Every battery must carry its safety warnings and ratings where the rider sees them: on the flat black cover on top. The cover is 103 x 40.6 mm, with 0.8 mm corner radii at the rear. A gas outlet, 3 mm wide and 1 mm deep, is cut into its right edge and must stay open, with at least 4 mm of bare cover beside it.

The text needs as much area as the cover can give. A smaller barcode label, 40.6 x 28.6 mm, is stuck on top of this one later. The hold-down strap rubs across both, and rain, road dirt and traces of acid reach them. Together they may add no more than 0.5 mm to the battery's height. We use 300,000 a year.

Paper would soak up rain and tear under the strap, so this is self-adhesive polyester film, printed and die cut to a plain outline.

It is 40.2 mm wide, which leaves 0.2 mm of the cover free at front and rear. The length of 96 mm is 7 mm short of the cover. Set against the left edge, the label leaves that strip free at the right, so the outlet has 6 mm of bare cover beside it.

The corners have a 1.5 mm radius, as square ones would lift first when the strap rubs over them. The film is 0.1 mm thick. A second label of the same film on top brings the total to 0.2 mm, within the 0.5 mm allowed.

The part in CadQuery (millimetres):

```python
"""Warning label."""

import cadquery as cq

WARNING_SIZE = (96, 40.2, 1.5)
LABEL_T = 0.1
length, width, radius = WARNING_SIZE

result = (
    cq.Workplane("XY")
    .rect(length, width)
    .extrude(LABEL_T)
    .edges("|Z")
    .fillet(radius)
)
```
